- Job: carry a stepper motor beside a ball screw, enclose the belt between them, and clamp the screw's bearings.
- Datum: the screw's axis, and the case's face toward the stage.
- Bearing: 22 mm outside, standing 2.5 mm proud of the end block, which has M3 threads on a 22 mm square. The case must press on the outer ring, not on the block. The screw's locknut, 17 mm across, turns from 3 to 9.5 mm off the datum face.
- Motor: 42 mm frame, M3 on a 31 mm square, pilot 22 mm, shaft 24 mm long, nominally 61.5 mm from the screw. Belt tension must be adjustable.
- Pulleys: 28 mm flanges, from 10 to 26 mm off the datum face; M3 set screws at 22.25 mm must be reachable.
- Room: a plate 30.5 mm to one side of the axis, a moving table 23.5 mm to the other.
- Motor torque 0.5 N m on a pulley of 11.5 mm pitch radius.
- 20 a year.

Bearing seat and motor face must be square to each other, or the belt runs off. I mill the case from one block of 6061 and cut both in the same set-up.

It is 42 mm wide, no wider than the motor, and clears the table by 2.5 mm. The 28 mm height covers the pulleys. The pocket is 30 mm wide at the screw, 1 mm clear of the flanges, and widens at the motor for its screws.

The bearing recess is only 2 mm deep against 2.5 mm of protruding ring. So the case stands 0.5 mm off the end block, and its screws always clamp the bearings.

The motor's pilot and screws sit in slots that give 1 mm either way for tension; at full torque one run of the belt pulls 0.5/0.0115, about 44 N, more than the other, and with the pretension the motor's screws hold more than that. Holes of 4 mm in both long walls let a key reach the set screws, whichever side is covered. Four M3 threads in the rim take a lid.

The part in build123d (millimetres):

```python
"""Narrow belt case. The screw's axis is z, the motor's lies toward +x, and the face toward the stage is z = 0.
The cables, terminals and buttons further down belong to the machine's electrics, and shape nothing here."""

import math
from dataclasses import dataclass
from build123d import *

CELL = 40
HALF = CELL / 2
WIDTH = 690
RAIL_X = WIDTH / 2 - HALF
CASTOR_H = 68
CASTOR_PLATE_T = 12
FRAME_BOTTOM = CASTOR_H + CASTOR_PLATE_T
FRAME_TOP = FRAME_BOTTOM + CELL
BAY, OPENING = 150, 370
DEPTH = BAY + 2 * CELL
LOW_BEAM = FRAME_TOP + OPENING
LOW_BAY = LOW_BEAM + 2 * CELL
MID_BEAM = LOW_BAY + BAY
HIGH_BAY = MID_BEAM + 3 * CELL
MID_Z = MID_BEAM + 1.5 * CELL
BRACKET_W = 36
SHEET_T = 2
EDGE = 0.5
FIXED_OD = 22
SHOULDER_D = 18
PILOT = 2.5  # the outer bearing stands proud of the drive end, and centres the belt case
NIP = 0.5  # the case stands off the drive end by more than rings (0.24) and seats (0.1) stray, so that its screws always clamp the outer rings
BELT_PITCH = 3
TEETH = 24
PULLEY_AT = 10
PULLEY_SET = 12.25
CASE_H, CASE_FLOOR, CASE_BOLTS, CASE_ROOM, CASE_R, TENSION = 28, 6.5, 11, 15, 3, 1
KEY_HOLE_D = 4
STRIP_BOLTS = (-20, 62, 79)
WALL = 4
WING = 12
WALL_GAP = 1
COVER_ROOM = 1.5
SUPPLY_AT = (90, 135)
SUPPLY = (215, 115, 30)
DRIVER_X, DRIVER_Y, DRIVER = (-180, -80, 20), -128, (75.5, 118, 34)
UNIT_X = {"Terminals": -70, "Safety relay": -15, "Control supply": 45, "Mains terminals": 100, "Contactor": 155}
UNITS = {"Terminals": (56, 60, 45), "Safety relay": (22.5, 99, 90), "Control supply": (35, 90, 58), "Mains terminals": (24, 60, 45), "Contactor": (45, 58, 70)}
BOARD_AT = (-140, 135)
BOARD_T = 1.6
STANDOFF_H = 10
BOARD_PLUGS = {"supply": (61, 28), "fan": (61, 12), "switched": (61, -12), "brake": (61, -28), "tool": (44, -42),
               "Z driver": (18, -42), "Y driver": (-18, -42), "X driver": (-44, -42),
               "X sensors": (-60, 28), "Y sensors": (-60, 0), "Z sensors": (-60, -28), "USB": (17, 48)}
SOCKETS = ("tool", "Z sensors", "Z motor", "X sensors", "X motor", "Y motor", "Y sensors")
SOCKET_X = -235
SOCKET_MID = 70
SOCKET_PITCH = 36
INLET_AT = (-170, -175)
INLET = (28, 60, 55)
STOP_AT = (0, 20)
PENDANT_SOCKET_AT = (-42, -8)
PITCH = {3: 0.5, 4: 0.7, 5: 0.8, 6: 1, 8: 1.25, 12: 1.75}
CLEAR = {3: 3.4, 4: 4.5, 5: 5.5, 6: 6.6, 8: 9}
COUNTERBORE = {3: 6, 4: 7.5, 5: 9.5, 6: 11, 8: 14}
HIGH = (Align.CENTER, Align.CENTER, Align.MAX)
WAYS = {"+X": (1, 0, 0), "-X": (-1, 0, 0), "+Y": (0, 1, 0), "-Y": (0, -1, 0), "+Z": (0, 0, 1), "-Z": (0, 0, -1)}


def grid(xs, ys):
    return [(x, y) for x in xs for y in ys]


def shifted(at, points):
    return [(at[0] + x, at[1] + y) for x, y in points]


def both(v):
    return (-v, v)


def row(pitch, count, middle=0):
    return [middle + pitch * (k - (count - 1) / 2) for k in range(count)]


@dataclass(frozen=True)
class Holes:
    """Like holes in one face: its outward normal, its place along that, and the holes' other two coordinates."""
    face: str
    level: float
    at: tuple
    d: float
    depth: float
    kind: str = "plain"  # or tapped, reamed, counterbored, countersunk
    blind: bool = False
    head: float = 0
    seat: float = 0

    @property
    def core(self):
        """The drill that goes before a tap or a reamer."""
        return {"tapped": round(self.d - PITCH.get(self.d, 0), 1), "reamed": round(self.d - 0.2, 1)}.get(self.kind, self.d)

    @property
    def drilled(self):
        return self.depth + (2.5 * PITCH[self.d] if self.kind == "tapped" else 1)

    def points(self, down=0):
        k, n = "XYZ".index(self.face[1]), Vector(WAYS[self.face])
        return [Vector(*p[:k], self.level, *p[k:]) - n * down for p in self.at]

    def spots(self, down=0, on=Location()):
        return [on * Location(Plane(p, z_dir=WAYS[self.face])) for p in self.points(down)]

    def seats(self, on):
        """Where the screws' heads bear, with the piece at on."""
        return self.spots(self.seat if self.kind == "counterbored" else 0, on)


def plain(face, level, at, d, depth):
    return Holes(face, level, tuple(at), d, depth)


def tapped(face, level, at, m, depth, blind=True):
    return Holes(face, level, tuple(at), m, depth, "tapped", blind)


def counterbored(face, level, at, m, depth, seat=None):
    return Holes(face, level, tuple(at), CLEAR[m], depth, "counterbored", False, COUNTERBORE[m], seat or m + 0.5)


def drill(holes):
    """Cuts a table of holes into the part that is being built."""
    for h in holes.values():
        with Locations(*h.spots()):
            if h.kind == "counterbored":
                CounterBoreHole(h.d / 2, h.head / 2, h.seat, h.depth)
            elif h.kind == "countersunk":
                CounterSinkHole(h.d / 2, h.head / 2, h.depth, 90)
            else:
                Hole(h.d / 2, h.depth)
            if h.kind == "reamed":
                Cone(h.d / 2, h.d / 2 + 0.3, 0.3, align=HIGH, mode=Mode.SUBTRACT)
            if h.blind:
                Hole(h.core / 2, h.drilled)
        if h.blind:
            with Locations(*h.spots(h.drilled)):
                Cone(0, h.core / 2, 0.3 * h.core, align=HIGH, mode=Mode.SUBTRACT)


def rod(d, start, end, axis="Z", at=(0, 0), mode=Mode.ADD):
    """A cylinder along an axis, in the part that is being built."""
    k = "XYZ".index(axis)
    with Locations(Plane((*at[:k], (start + end) / 2, *at[k:]), z_dir=WAYS["+" + axis])):
        Cylinder(d / 2, abs(end - start), mode=mode)


def lead_in(d, face, level, at=(0, 0)):
    """The chamfer at a bore's mouth."""
    with Locations(*plain(face, level, [at], d, 0).spots()):
        Cone(d / 2, d / 2 + EDGE, EDGE, align=HIGH, mode=Mode.SUBTRACT)


def slab(xs, ys, r=0):
    """A rectangle between two values on each axis, with corners of radius r."""
    with BuildSketch() as s:
        with Locations((sum(xs) / 2, sum(ys) / 2)):
            Rectangle(abs(xs[1] - xs[0]), abs(ys[1] - ys[0]))
        if r:
            fillet(s.vertices(), r)
    return s.sketch


def figure(points, r=0):
    with BuildSketch() as s:
        turning = sum(a[0] * b[1] - b[0] * a[1] for a, b in zip(points, [*points[1:], points[0]]))
        Polygon(*(points if turning > 0 else points[::-1]), align=None)
        if r:
            fillet(s.vertices(), r)
    return s.sketch


@dataclass(frozen=True)
class Motor:
    frame: float
    length: float
    bolts: float
    m: int
    depth: float
    screw: str
    pilot: float
    shaft: float
    shaft_l: float  # from the flange, to NEMA ICS 16
    rotor: float


NEMA17 = Motor(42, 48, 31, 3, 4.5, "M3x10", 22, 5, 24, 25)
NEMA23 = Motor(56.4, 56, 47.14, 4, 7, "M4x8", 38.1, 6.35, 20.6, 37)


@dataclass(frozen=True)
class Size:
    """The width of a stage, and its belt drive."""
    name: str
    half: float
    cover_half: float
    end_bolt: float
    mount_y: float
    side: int  # where the sensors are
    motor: Motor
    belt: float
    case_half: float
    case_back: float
    case_beyond: float
    lid_bolts: tuple
    sunk: float = 0  # the motor's seat is let into the case, so that a short shaft reaches past the pulley's set screws

    trunk_half = property(lambda s: s.half - WALL - WALL_GAP)
    wing_in = property(lambda s: s.cover_half + COVER_ROOM)
    wing_half = property(lambda s: s.half + WING)
    centres = property(lambda s: (s.belt - TEETH * BELT_PITCH) / 2)


NARROW = Size("Narrow", half=26, cover_half=19, end_bolt=21, mount_y=21, side=-1, motor=NEMA17, belt=195,
              case_half=21, case_back=19, case_beyond=26, lid_bolts=(*grid([-12], both(18)), *grid([84.5], both(14))))
WIDE = Size("Wide", half=32, cover_half=28, end_bolt=25, mount_y=22.5, side=1, motor=NEMA23, belt=264,
            case_half=30, case_back=25, case_beyond=35, lid_bolts=tuple(grid((-15, 55, 128), both(22))), sunk=4)


def case_outline(s):
    return slab((-s.case_back, s.centres + s.case_beyond), both(s.case_half), 2)


def case_room(s):
    half = s.motor.bolts / 2 + COUNTERBORE[s.motor.m] / 2 + 0.1
    start, end = s.centres - half - TENSION, s.centres + half + TENSION
    return figure([(-CASE_ROOM - 1, CASE_ROOM), (-CASE_ROOM - 1, -CASE_ROOM), (start, -CASE_ROOM), (start, -half), (end, -half),
                   (end, half), (start, half), (start, CASE_ROOM)])


def case_pocket(s):
    with BuildSketch() as pocket:
        add(case_room(s))
        steps = [v for v in pocket.vertices() if v.X > 0 and abs(abs(v.Y) - CASE_ROOM) < 0.01]
        fillet([v for v in pocket.vertices() if v not in steps], CASE_R + 0.2)
    return pocket.sketch


def motor_seat(s, past=0):
    """Runs out through the case's end and both sides."""
    return slab((s.centres - s.case_half - TENSION, s.centres + s.case_beyond + past), both(s.case_half + past))


def motor_bolts(s):
    return grid(row(s.motor.bolts, 2, s.centres), both(s.motor.bolts / 2))


def motor_slots(s):
    """The motor slides in these to tension the belt."""
    with BuildSketch() as room:
        with Locations((s.centres, 0)):
            SlotCenterToCenter(2 * TENSION, s.motor.pilot + 0.1)
        with Locations(*motor_bolts(s)):
            SlotCenterToCenter(2 * TENSION, CLEAR[s.motor.m])
    return room.sketch


KEY_Z = PULLEY_AT + PULLEY_SET


def case_holes(s):
    """A narrow case has key holes in both walls, since one of them faces the sub plate."""
    keys = grid((0, s.centres), [KEY_Z])
    holes = {"end": counterbored("+Z", CASE_FLOOR, grid(both(CASE_BOLTS), both(CASE_BOLTS)), 3, CASE_FLOOR),
             "lid": tapped("+Z", CASE_H, s.lid_bolts, 3, 8),
             "key": plain("-Y", -s.case_half, keys, KEY_HOLE_D, s.case_half - CASE_ROOM + 1)}
    if s is WIDE:
        return holes | {"strip": tapped("-Y", -s.case_half, grid(STRIP_BOLTS, [KEY_Z]), 3, 5.5)}
    return holes | {"upper key": plain("+Y", s.case_half, keys, KEY_HOLE_D, s.case_half - CASE_ROOM + 1)}


SOCKET_AT = dict(zip(SOCKETS, grid([SOCKET_X], row(-SOCKET_PITCH, len(SOCKETS), SOCKET_MID))))
TERMINAL_PITCH = 8
SOCKET_L = 20
BUTTON_L = 40
cables = []
UP, DOWN, LEFT, RIGHT, FORE, AFT = (WAYS[k] for k in ("+Z", "-Z", "-X", "+X", "-Y", "+Y"))


def frame(origin, x, z):
    return Location(Plane(origin, x_dir=x, z_dir=z))


def point(on, *p):
    return tuple(round(v, 3) for v in (on * Pos(*p)).position)


def cable(d, finish, *path):
    """A cable through corners, which are rounded. A body's name holds for the points after it; a fourth number is a corner's radius."""
    body, corners = "frame", []
    for item in path:
        if isinstance(item, str):
            body = item
        else:
            corners.append((body, Vector(*item[:3]), item[3] if len(item) > 3 else 3.5 * d))
    legs = [(b[1] - a[1]).normalized() for a, b in zip(corners, corners[1:])]
    through = [(corners[0][0], corners[0][1], legs[0])]
    for (body, corner, radius), before, after in zip(corners[1:-1], legs, legs[1:]):
        cut = radius * math.tan(math.radians(before.get_angle(after)) / 2)
        for p, heading in ((corner - before * cut, before), (corner + after * cut, after)):
            if (p - through[-1][1]).length > 0.5:
                through.append((body, p, heading))
    through.append((corners[-1][0], corners[-1][1], legs[-1]))
    cables.append({"d": d, "finish": finish, "through": [[b, [round(v, 2) for v in p], [round(v, 4) for v in h]] for b, p, h in through]})


side_bays = {(sx, z): frame((sx * RAIL_X, DEPTH / 2, z + BAY / 2), (0, sx, 0), (sx, 0, 0)) for sx, z in grid(both(1), (LOW_BAY, HIGH_BAY))}
chassis = frame((0, CELL, MID_Z), LEFT, AFT)
button_bay = side_bays.pop((-1, HIGH_BAY))
buttons = button_bay * Pos(0, 0, BRACKET_W / 2)


def wire(d, finish, start, end, level):
    """Inside the box: off one terminal, across at a level over the electrics plate, and on to the other."""
    cable(d, finish, *[point(chassis, *p) for p in (start, (*start[:2], level), (*end[:2], level), end)])


def supply_pin(k):
    return SUPPLY_AT[0] + SUPPLY[0] / 2 - 7, SUPPLY_AT[1] + 36 - 12 * k, SHEET_T + 22


def unit_pin(name, x, y):
    return UNIT_X[name] + x, y, SHEET_T + UNITS[name][2]


def terminal(k, y):
    """0 to 2: a fuse for each driver; 3 and 4: 0 V of both supplies; 5 and 6: the control's 24 V."""
    return unit_pin("Terminals", TERMINAL_PITCH * (k - 3), y)


def relay_pin(x, y):
    return unit_pin("Safety relay", x, y)


def driver_pin(name, y):
    return DRIVER_X["XYZ".index(name)] + DRIVER[0] / 2 - 6, DRIVER_Y + y, SHEET_T + 24


def board_plug(name, y=0):
    return (*shifted(BOARD_AT, shifted((0, y), [BOARD_PLUGS[name]]))[0], STANDOFF_H + BOARD_T)


def behind_panel(at, depth):
    return (*at, DEPTH - CELL - HALF + BRACKET_W / 2 - depth)


def inlet_pin(x):
    return behind_panel((INLET_AT[0] + x, INLET_AT[1] - 20), INLET[2] - SHEET_T)


def socket_pin(name, x=0):
    return behind_panel((SOCKET_AT[name][0] + x, SOCKET_AT[name][1]), SOCKET_L - SHEET_T)


RED = "red plastic"
BLUE = "blue plastic"
BROWN = "brown plastic"
GREY = "grey plastic"
for k, core in enumerate((BROWN, BLUE)):
    x = TERMINAL_PITCH * (k - 1)
    wire(2.5, core, inlet_pin(16 * k - 8), unit_pin("Mains terminals", x, -24), 100 - 5 * k)
    wire(2.5, core, unit_pin("Mains terminals", x, -10), unit_pin("Control supply", x + 4, -38), 74 + 5 * k)
    wire(2.5, core, unit_pin("Mains terminals", x, 24), unit_pin("Contactor", x - 8, 22), 86 + 5 * k)
    wire(2.5, core, unit_pin("Contactor", x - 8, -22), supply_pin(k), 96 + 5 * k)
for k, name in enumerate("XYZ"):
    wire(2.5, RED, terminal(k, -24), driver_pin(name, -42), 60 + 8 * k)
    wire(2.5, BLUE, terminal(3 + k % 2, -24 if k < 2 else -12), driver_pin(name, -36), 86 + 4 * k)
    wire(5, GREY, driver_pin(name, -22), socket_pin(f"{name} motor"), 120 + 8 * k)
    wire(4, GREY, board_plug(f"{name} driver"), driver_pin(name, 28), (44, 49, 104)[k])
    wire(4, GREY, board_plug(f"{name} sensors"), socket_pin(f"{name} sensors"), 70 + 12 * k)


def behind_buttons(at, depth, k):
    """The end of a lead on a button or socket, and the point where it turns."""
    return [point(buttons, at[0], at[1] + k, SHEET_T - z) for z in (depth, BUTTON_L + 22)]


def to_unit(ends, pin, level):
    (x, _, z), (u, v, w) = ends[-1], point(chassis, *pin[:2], level)
    cable(2, RED, *ends, (x, v, z), (u, v, w), point(chassis, *pin))


for k in both(2.5):
    to_unit(behind_buttons(STOP_AT, BUTTON_L, 4 + k), relay_pin(6, 42 + k), 132 + k)
    cable(2, RED, *behind_buttons(STOP_AT, BUTTON_L, k - 4), *behind_buttons(PENDANT_SOCKET_AT, SOCKET_L, k / 2 + 2.5)[::-1])
    to_unit(behind_buttons(PENDANT_SOCKET_AT, SOCKET_L, k / 2 - 2.5), relay_pin(6, 30 + k), 144 + k)
s = NARROW

with BuildPart() as p:
    extrude(case_outline(s), CASE_H)
    extrude(Plane.XY.offset(CASE_FLOOR) * case_pocket(s), CASE_H, dir=(0, 0, 1), mode=Mode.SUBTRACT)
    extrude(motor_slots(s), CASE_FLOOR, mode=Mode.SUBTRACT)
    if s.sunk:
        extrude(motor_seat(s), s.sunk, mode=Mode.SUBTRACT)
    rod(SHOULDER_D, 0, CASE_FLOOR, mode=Mode.SUBTRACT)
    rod(FIXED_OD, 0, PILOT - NIP, mode=Mode.SUBTRACT)
    lead_in(FIXED_OD, "-Z", 0)
    drill(case_holes(s))

result = p.part
```
